This shell closes the lower front of a reception robot's torso. Datum: robot's middle at floor level; x back, y right, z up, in mm.
- Outside: half width 126 at z 704, 167 at 800, 177 at 900; front at x -124, -138, -138.
- Back shell: meets it at x 0. Its sockets, 11 deep, open forward: 6.2 wide at y ±149, z 755 and ±165, 830; slots 5.3 high at ±171, 900.
- Upper front shell: meets it at z 925 and slides on from the front. Its slots, 6.2 x 5.3, open backward at x -20, y ±170.5, z 941.
- Carrier sheet: front face at x -55, side edges at y ±165 above z 880, 4.5 holes at y ±156, z 897 and ±100, 760.
- Screen housing: y ±142.5, underside at z 878.
- Below: through this shell's floor, at z 693, rise two posts 20 square at x -42, y ±58, the carrier sheet's legs in front of them, and cables out to y ±90. Thigh covers hide the side seams up to z 720.
- Shells differ by up to 1 mm over their width. No light may show at seams.
- Indoors, touched by visitors; 20 a year.

The shape is curved and large, and 20 a year pay for no mould, so I print it in PA12 powder, standing on its side, and paint it. The wall is 3.5 mm. Four 12 mm bosses reach back to the carrier sheet and take M4 inserts, so no screw shows in front.

Pegs of 5 mm, tapered over their last 5 mm, enter the neighbours' sockets. They have 0.6 mm a side across the torso, which takes up the shells' scatter, and only 0.15 in the slots' height, which keeps the seams level. The two pegs for the upper shell stand on lugs above the seam and point forward, because that shell slides on from the front.

Lips 8 mm wide and 2.5 thick lie behind both neighbours with 0.5 mm of play and close the seams to light, except at the six side pegs. There they are notched 11.2 mm wide for the sockets' bosses, and above and below each peg they leave about 2.5 mm of the 0.4 mm seam open, where light would show. So after painting I glue a ring of soft black foam round the root of each of these pegs, 11 mm outside, 5 inside and 1 thick; the seam squeezes it to 0.4, and it closes these openings. A rib on each side ends 0.5 mm from the carrier's edge, so a hand that presses the flank soon finds support. The screen housing gets 2 mm of air all round.

CAD program (build123d, mm):

```python
"""Belly."""

import math
from functools import cache
from build123d import *

SHOULDER_Z = 1050
FOREARM = 195
PAN_RANGE = (-60, 60)
OVERRUN = 3
WALL, SEAM = 3, 0.2  # printed wall; half the gap at a seam
BOSS = 12
SHOE_ROWS = ((120, -152, 76, 62, 2.6), (135, -148, 73, 61, 2.6), (153, -130, 63, 59, 2.5), (168, -92, 49, 57, 2.3))
SHIN_ROWS = ((150, -76, 40, 49, 2.3), (250, -78, 46, 53, 2.3), (370, -74, 55, 58, 2.3), (455, -60, 54, 56, 2.3))
PELVIS_ROWS = ((583, -88, 66, 34, 4), (592, -100, 74, 48, 4), (640, -108, 78, 78, 4.5), (692, -108, 74, 109, 4.5))
TORSO_ROWS = ((693, -108, 64, 100, 3.4), (704, -124, 77, 126, 3.4), (735, -133, 90, 148, 3.5), (800, -138, 112, 167, 3.6),
              (900, -138, 143, 177, 3.8), (980, -134, 151, 178, 3.8), (1075, -122, 148, 177, 3.8), (1108, -105, 132, 175, 3.8),
              (1126, -76, 108, 167, 3.6), (1135, -48, 78, 140, 3.2), (1138, -30, 50, 90, 2.6))
COLLAR_ROWS = ((1100, -100, 114, 128, 2.1), (1122, -92, 109, 122, 2.1), (1138, -84, 98, 105, 2), (1149, -78, 83, 84, 2), (1158, -73, 73, 73, 2))
FOREARM_ROWS = ((-FOREARM, -42, 42, 46, 2.6), (-188, -48, 48, 52, 2.6), (-120, -54, 54, 57, 2.6), (-43, -58, 58, 60, 2.6), (-35, -53, 53, 55, 2.6))
PLATE_T = 8
BEAM_Z = 1096
POST = 20
POSTS = (42, 58)
TRAY_T, TRAY_X = 3, POSTS[0] + POST / 2
WAIST_SEAM, TORSO_WALL, GROOVE, COLLAR_RING = 925, WALL + 0.5, 1, 1141  # a groove runs round each shoulder boss, and round the collar
LAP, LAP_T, LAP_PLAY, LAP_Z = 8, 2.5, 0.5, (716, 968)  # the front shells' lips lie behind the back ones, and the lower shells' behind the upper ones
WAIST_RIB, WAIST_RIB_Z, TRAY_HALF = 16, 12, 165  # a rib on each side of the waist seam; those in front end 0.5 from the carrier sheet's edges
SEAM_PEGS, PEG_D, PEG_LENGTH, PEG_BOSS = {-1: ((149, 755), (165, 830), (171, 900)), 1: ((171, 955),)}, 5, 11, (10, 14)  # across the side seams, below and above the waist
WAIST_PEG, WAIST_LUG = (170.5, 941), (20, 946)  # y and z of the pegs across the waist seam; x and top of their lugs on the lower shells
PEG_HOLE, PEG_SLOT, PEG_LEAD = 6.2, 5.3, 0.4  # the pegs' sockets: width across the torso, height where they are slots, and lead-in
BOSS_Y, BOSS_R = 186, 77
TOP_SCREWS, TOP_RECESS = (25, 142), 22
CHEST_SCREWS, BELLY_SCREWS = ((156, 945),), ((156, 897), (100, 760))
HATCH_HALF, HATCH_Z, HATCH_SCREW_Y, BACK_SCREW_Y = 95, (800, 1000), 84, 74
LUGS = ((815, 100), (985, 134))  # height and face of the lugs behind the hatch
STOP_Z = 755
STOP_X = 90
PANEL_HOLE = 22.3
LEAD_HOLE = (80, 48)
LEAD_BORE = 5
SCREEN_AT, SCREEN_LEAN, BEZEL, BEZEL_R, BEZEL_T = (-155, 0, 987), 18, (143, 111), 24, 12
HUB_D = 48
COLLAR_HOLE = 45
PAN_LUG = (41, 56)
PAN_LUG_HALF = 6
X, Y, Z = Vector(1, 0, 0), Vector(0, 1, 0), Vector(0, 0, 1)
CUT, KEEP = Mode.SUBTRACT, Mode.INTERSECT
BOTH = (-1, 1)
FAR = 400
CLEAR = {2.5: 2.9, 3: 3.4, 4: 4.5, 5: 5.5, 6: 6.6, 8: 9}


def aim(point, way, across=None):
    """The place whose z points along way."""
    return Plane(point, x_dir=across, z_dir=way).location


def polar(radius, *angles):
    return [(radius * math.cos(math.radians(a)), radius * math.sin(math.radians(a))) for a in angles]


def four(a, b):
    return [(i * a, j * b) for i in BOTH for j in BOTH]


def at(axis, level, spots):
    """Points of a plane across an axis; spots are (y, z), (x, z) or (x, y)."""
    return [Vector(*{"x": (level, a, b), "y": (a, level, b), "z": (a, b, level)}[axis]) for a, b in spots]


def outline(*corners):
    """A face from its corners (a, b), or (a, b, radius) where one is rounded."""
    points, arcs = [Vector(*c[:2]) for c in corners], []
    for k, corner in enumerate(corners):
        p, r = points[k], corner[2] if len(corner) > 2 else 0
        u, v = (points[k - 1] - p).normalized(), (points[(k + 1) % len(points)] - p).normalized()
        half = math.radians(u.get_angle(v)) / 2
        arcs.append((p + u * r / math.tan(half), p + (u + v).normalized() * r * (1 / math.sin(half) - 1), p + v * r / math.tan(half)) if r else (p,))
    edges = []
    for arc, following in zip(arcs, arcs[1:] + arcs[:1]):
        edges += [Edge.make_three_point_arc(*arc)] if len(arc) > 1 else []
        edges += [Edge.make_line(arc[-1], following[0])] if (arc[-1] - following[0]).length > 1e-6 else []
    return Face(Wire(edges))


def oblong(a0, a1, b0, b1, r=0):
    return outline((a0, b0, r), (a1, b0, r), (a1, b1, r), (a0, b1, r))


def slab(axis, start, end, *faces, mode=Mode.ADD):
    """Extrudes a sketch along an axis."""
    plane = {"x": Plane.YZ.offset(start), "y": Plane.XZ.offset(-start), "z": Plane.XY.offset(start)}[axis]
    with BuildSketch(plane) as sketch:
        add(faces)
    extrude(sketch.sketch, abs(end - start), dir={"x": X, "y": Y, "z": Z}[axis] * math.copysign(1, end - start), mode=mode)


def block(x0, x1, y0, y1, z0, z1, mode=Mode.ADD):
    with Locations(((x0 + x1) / 2, (y0 + y1) / 2, (z0 + z1) / 2)):
        Box(abs(x1 - x0), abs(y1 - y0), abs(z1 - z0), mode=mode)


def rods(d, points, way, length, mode=Mode.ADD):
    with Locations(*[aim(p, way) for p in points]):
        Cylinder(d / 2, length, align=(Align.CENTER, Align.CENTER, Align.MIN), mode=mode)


def holes(d, points, way, depth=FAR):
    rods(d, points, way, depth, CUT)


def spun(*profile):
    """A solid of revolution about z from its corners (radius, z)."""
    return Solid.revolve(Plane.XZ * outline(*profile), 360, Axis.Z)


def turned(*profile, place=Location(), mode=Mode.ADD):
    """Revolves a sketch of corners (radius, height) about the z of a place."""
    with BuildSketch(Plane(place * Plane.XZ.location)) as sketch:
        add(outline(*profile))
    revolve(sketch.sketch, Axis(place), mode=mode)


def section(h, a0, a1, b0, b1, below, above):
    """A closed curve at height h; below and above say how full it is: 2 an ellipse, 4 nearly square."""
    points = []
    for c, s in polar(1, *(360 * k / 32 for k in range(32))):
        n = above if s > 0 else below
        r = (abs(c) ** n + abs(s) ** n) ** (-1 / n)
        points.append(Vector((a0 + a1 + (a1 - a0) * r * c) / 2, (b0 + b1 + (b1 - b0) * r * s) / 2, h))
    return Wire([Edge.make_spline(points[3:] + points[:3], periodic=True, parameters=list(range(33)))])


def even(rows, count):
    """Rows at even steps, on curves that pass through the given ones and never overshoot them."""
    steps = [math.hypot(b[0] - a[0], max(abs(v - u) for u, v in zip(a[1:5], b[1:5]))) for a, b in zip(rows, rows[1:])]
    rates = [[(v - u) / h for u, v in zip(a, b)] for a, b, h in zip(rows, rows[1:], steps)]
    slopes = [rates[0], *([2 * p * q / (p + q) if p * q > 0 else 0 for p, q in zip(a, b)] for a, b in zip(rates, rates[1:])), rates[-1]]
    for i in range(count):
        s, k = i * sum(steps) / (count - 1), 0
        while k < len(steps) - 1 and s > steps[k]:
            s, k = s - steps[k], k + 1
        t, h = s / steps[k], steps[k]
        yield [(1 + 2 * t) * (1 - t) ** 2 * a + t * (1 - t) ** 2 * h * p + t * t * (3 - 2 * t) * b + t * t * (t - 1) * h * q
               for a, b, p, q in zip(rows[k], rows[k + 1], slopes[k], slopes[k + 1])]


@cache
def skin(rows, inset=0, ends=(1, 1), count=16, across=False):
    """A smooth loft through rows, up z or across along y. inset gives the room inside a wall; ends scales it at the two ends, where 0 is open."""
    rows = [(*r[:5], *(r[5] if isinstance(r[5], tuple) else (r[5], r[5]))) for r in rows]
    h0, h1 = rows[0][0], rows[-1][0]
    g0, g1 = h0 + (inset * ends[0] if ends[0] else -0.5), h1 - (inset * ends[1] if ends[1] else -0.5)
    rows = [(g0 + (h - h0) * (g1 - g0) / (h1 - h0), a0 + inset, a1 - inset, b0 + inset, b1 - inset, *n) for h, a0, a1, b0, b1, *n in rows]
    return Solid.make_loft([(Plane.XZ if across else Plane.XY) * section(*r) for r in even(rows, count)])


def centred(*rows):
    """Rows (z, x0, x1, half width, fullness), alike on both sides."""
    return tuple((z, x0, x1, -w, w, n) for z, x0, x1, w, n in rows)


def keep(axis, level, side):
    """Keeps what lies on one side of a seam."""
    limits = {a: (-4 * FAR, 4 * FAR) for a in "xyz"} | {axis: (level + side * SEAM, side * 4 * FAR)}
    block(*limits["x"], *limits["y"], *limits["z"], KEEP)


def pair(a, b):
    return [(-a, b), (a, b)]


def disc(d, a=0, b=0):
    return Pos(a, b) * Face(Wire.make_circle(d / 2))


def swept(radius, half, a0, a1):
    """The notch in which a lug 2 x half wide swings from the angle a0 to a1."""
    ends = [[Vector(r, side * half).rotate(Axis.Z, a) for r in (0, FAR)][::-side] for side, a in ((-1, a0), (1, a1))]
    return (disc(2 * radius) & outline(*[(p.X, p.Y) for p in ends[0]], *polar(FAR, (a0 + a1) / 2), *[(p.X, p.Y) for p in ends[1]])).face()


SHOE, SHIN, PELVIS, TORSO, COLLAR, FORE = (centred(*rows) for rows in (SHOE_ROWS, SHIN_ROWS, PELVIS_ROWS, TORSO_ROWS, COLLAR_ROWS, FOREARM_ROWS))
FRONT_SHELL_SCREWS = [p for spot in CHEST_SCREWS + BELLY_SCREWS for p in pair(*spot)]
BACK_SCREWS = [p for z, _ in LUGS for p in pair(BACK_SCREW_Y, z)]
SCREEN = Pos(*SCREEN_AT) * Rot(0, SCREEN_LEAN, 0)  # x into the screen, z up its face
LEAN_COS = math.cos(math.radians(SCREEN_LEAN))


def on_screen(depth, y, up):
    return (SCREEN * Pos(depth, y, up)).position


def screen_shadow(more, above=0):
    """The bezel's back edge as seen from straight ahead."""
    z, half = on_screen(BEZEL_T, 0, 0).Z, BEZEL[1] * LEAN_COS + more
    return oblong(-BEZEL[0] - more, BEZEL[0] + more, z - half, z + half + above, BEZEL_R + more)


def hatch_outline(more):
    return oblong(-HATCH_HALF - more, HATCH_HALF + more, HATCH_Z[0] - more, HATCH_Z[1] + more, 12 + more)


def insert_holes(d, points, way, length):
    """Seats of heat-set inserts, 2 deeper than these."""
    holes(d + 1, points, way, length + 2)


def shoulder_bosses(more=0):
    for s in BOTH:
        turned((0, 140), (BOSS_R + more + 2, 140), (BOSS_R + more, BOSS_Y, 3), (0, BOSS_Y), place=aim((0, 0, SHOULDER_Z), Y * s))


@cache
def torso():
    top = BEAM_Z + PLATE_T
    with BuildPart() as shell:
        add(skin(TORSO, count=30))
        with BuildPart(mode=CUT):
            shoulder_bosses(GROOVE)
            add(skin(TORSO, GROOVE, count=30), mode=CUT)
        shoulder_bosses()
        add(skin(COLLAR, count=8))
        with BuildPart(mode=CUT):
            block(-FAR, FAR, -FAR, FAR, COLLAR_RING, COLLAR_RING + GROOVE)
            add(skin(COLLAR, GROOVE, count=8), mode=CUT)
        with BuildPart(mode=CUT):
            add(skin(TORSO, TORSO_WALL, count=30))
            add(skin(COLLAR, TORSO_WALL, count=8))
            rods(2 * (BOSS_R - WALL - 1), [(0, WALL - BOSS_Y, SHOULDER_Z)], Y, 2 * (BOSS_Y - WALL))
            holes(TOP_RECESS + 5, at("z", top, four(*TOP_SCREWS)), Z)
            holes(BOSS, at("x", -TRAY_X - TRAY_T, FRONT_SHELL_SCREWS), -X)
            holes(50, [(STOP_X - 4, 0, STOP_Z)], X)
            for z, x in LUGS:
                holes(13, at("x", TRAY_X + TRAY_T, pair(BACK_SCREW_Y, z)), X, x - TRAY_X - TRAY_T - 1)
                for s in BOTH:
                    block(x - 12, FAR, s * (BACK_SCREW_Y - 8), s * (HATCH_HALF + 8), z - 9, z + 9, CUT)
        slab("x", -FAR, -70, screen_shadow(1.5, 1.5), mode=CUT)
        with BuildPart(mode=CUT):
            slab("x", LUGS[0][1], FAR, hatch_outline(0.4))
            for s in BOTH:
                block(0, LUGS[1][1], s * (BACK_SCREW_Y - 8), s * FAR, LUGS[1][0] - 9, LUGS[1][0] + 9, CUT)
        slab("z", 680, 702, oblong(-60, TRAY_X + 3, -96, 96, 10), mode=CUT)  # posts and cables
        slab("z", 1145, 4 * FAR, disc(2 * COLLAR_HOLE) + swept(PAN_LUG[1] + 2, PAN_LUG_HALF, 180 + PAN_RANGE[0] - OVERRUN, 180 + PAN_RANGE[1] + OVERRUN), mode=CUT)
        holes(HUB_D + 6, [(0, -FAR / 2, SHOULDER_Z)], Y)
        holes(TOP_RECESS, at("z", top + 5, four(*TOP_SCREWS)), Z)
        holes(CLEAR[4], at("z", top, four(*TOP_SCREWS)), Z)
        insert_holes(4, at("x", -TRAY_X - TRAY_T, FRONT_SHELL_SCREWS), -X, 8)
        holes(8.5, at("x", TRAY_X + TRAY_T + 5, BACK_SCREWS), X)
        holes(CLEAR[4], at("x", TRAY_X, BACK_SCREWS), X)
        for z, x in LUGS:
            insert_holes(4, at("x", x, pair(HATCH_SCREW_Y, z)), -X, 8)
        holes(44, [(STOP_X, 0, STOP_Z)], X)
        holes(PANEL_HOLE, [(STOP_X - 5, 0, STOP_Z)], X)
        holes(LEAD_BORE, at("z", 1115, [LEAD_HOLE]), Z)
    return shell.part


def lining(outer, inner, x, y, z):
    """Adds what lies between two depths under the torso's skin, within the limits x and z, on both sides beyond y."""
    with BuildPart() as strip:
        for s in BOTH:
            block(*x, s * y, s * FAR, *z)
        add(skin(TORSO, outer, count=30), mode=KEEP)
        add(skin(TORSO, inner, count=30), mode=CUT)
    add(strip.part)


def seam_pegs(points, way):
    r = PEG_D / 2
    add([aim(p, way) * spun((0, 0), (r, 0), (r, PEG_LENGTH - 5), (r - 1.2, PEG_LENGTH), (0, PEG_LENGTH)) for p in points])


def seam_sockets(points, way):
    """A seam's top pair are slots across the torso, which keep its two shells level; those below are clearance holes."""
    top = max(p.Z for p in points)
    rods(PEG_BOSS[0], points, way, PEG_BOSS[1])
    for p in points:
        for more, depth, taper in ((0, PEG_LENGTH, 0), (2 * PEG_LEAD, 2 * PEG_LEAD, 30)):  # the bore, then its lead-in
            with BuildSketch(Plane(aim(p, way, Y))) as socket:
                if p.Z == top:
                    SlotOverall(PEG_HOLE + more, PEG_SLOT + more)
                else:
                    Circle((PEG_HOLE + more) / 2)
            extrude(socket.sketch, depth, taper=taper, mode=CUT)


back = -1
upper = -1

lip, inner, (lug_x, lug_top) = TORSO_WALL + LAP_PLAY, TORSO_WALL + LAP_PLAY + LAP_T, WAIST_LUG
opening, rib = HATCH_HALF + 2 if back > 0 else BEZEL[0] + 3, WAIST_SEAM + upper * WAIST_RIB_Z
start = LAP + LAP_PLAY if back > 0 else -SEAM
side_pegs = at("x", back * SEAM, [p for spot in SEAM_PEGS[upper] for p in pair(*spot)])
waist_pegs = at("x", back * (lug_x + upper * SEAM), pair(*WAIST_PEG))
with BuildPart() as quarter:
    add(torso())
    keep("x", 0, back)
    keep("z", WAIST_SEAM, upper)
    lining(GROOVE, WAIST_RIB, (back * (lug_x + 1) if upper > 0 else start, back * FAR), opening if back > 0 else TRAY_HALF + LAP_PLAY, (rib - WALL / 2, rib + WALL / 2))
    if upper > 0:
        seam_sockets(waist_pegs, X * back)
    else:
        lining(GROOVE, inner, (start, back * FAR), opening, (rib, WAIST_SEAM - SEAM))
        lining(lip, inner, (start if back > 0 else LAP, back * FAR), opening, (WAIST_SEAM - LAP, WAIST_SEAM + LAP))
        lining(lip, WAIST_RIB, (back * (LAP + 1), back * (lug_x - SEAM)), TRAY_HALF + 1, (rib, lug_top))
        seam_pegs(waist_pegs, X * back)
    if back > 0:
        seam_sockets(side_pegs, X)
    else:
        height = (lug_top + 1, LAP_Z[1]) if upper > 0 else (LAP_Z[0], WAIST_SEAM - SEAM)
        lining(GROOVE, inner, (-LAP, -SEAM), POSTS[1], height)
        lining(lip, inner, (-LAP, LAP), POSTS[1], height)
        holes(PEG_BOSS[0] + PEG_HOLE - PEG_D, side_pegs, X, PEG_BOSS[1])
        rods(PEG_BOSS[0], side_pegs, -X, PEG_BOSS[1])
        seam_pegs(side_pegs, X)  # after painting, a foam ring 11 x 5 x 1 is glued round each one's root, to keep light in

result = quarter.part
```
